A rod rises from a floating table and carries a pin into a hole in a car body. It then draws the laden table along as the car drifts.

Datum: the underside of the guide bush's flange, z = 0.

- Guide bush: bore 30.05 mm, from z = -113 to z = 10 mm, with a 30 mm long plain liner at each end.
- Stroke: 200 mm. Lowered, the rod's top is at z = 263 mm, where a 12 mm link and a pin with an M12 thread are fastened. The pin's tail enters 18 mm.
- A deck lies at z = -412 mm.
- Side force: 1 kN, up to 54 mm above the rod's top, with the rod raised.
- Both liners must stay filled, but for a millimetre or two, over the whole stroke.
- It slides dry, some 240 times a day.
- 48 a year.

Raised, the rod's top is at z = 463 mm, so the force acts 507 mm above the bush. The moment is 507 N m, and a 30 mm rod sees 191 MPa. It bends about 6.5 mm at the pin, over 1 mm of which comes from the length between the liners. That is springy but not permanent.

The length comes from the bush. With the rod raised, its lower end must still fill the lower liner, but for a millimetre or two, so it ends at z = -112 mm, 1 mm short of the liner's end. That makes 463 + 112 = 575 mm. Lowered, the end is at -312 mm, 100 mm clear of the deck.

Dry plain liners want a hard, smooth partner. Ground and hardened shaft is sold to this diameter, so the sliding face needs no machining. It is cut to length.

Merely cut off, the lower end would keep a sharp, hard edge. It would score the liners as the rod is put in, and dig into the lower one when the raised rod is loaded. So that end has a 1 mm chamfer at 45 degrees, ground on because the skin is hard, and its edges are rounded with an oilstone. With the rod raised, the full diameter ends at z = -111 mm, which leaves 2 mm of the lower liner unfilled, still within the need.

The core stays soft under the hard skin, so the top can be tapped M12, 20 mm deep, for the pin. The link needs only the flat end to sit on.

The model, in OpenSCAD:

```openscad
// Locator rod. Here z = 0 is the rod's top, which lies 263 mm above the brief's datum when the rod is lowered.

$fn = 96;

LOCATOR_ROD = [30, 575];
PITCH = 1.75;  // ISO metric coarse, M12
CHAMFER = 1;
eps = 0.01;


// A hole down from z = 0.
module drill(d, depth) {
    translate([0, 0, -depth])
        cylinder(d = d, h = depth + eps);
}


// Blind tapped hole, drilled three pitches deeper than the thread.
module tap(d, depth) {
    drill(d, depth);
    drill(d - PITCH, depth + 3 * PITCH);
}


module rod() {
    r = LOCATOR_ROD[0] / 2;
    length = LOCATOR_ROD[1];

    difference() {
        rotate_extrude()
            polygon([
                [0, -length],
                [r - CHAMFER, -length],  // spares the liners; its edges are rounded with an oilstone
                [r, -length + CHAMFER],
                [r, 0],
                [0, 0]
            ]);
        tap(12, 20);
    }
}


rod();
```
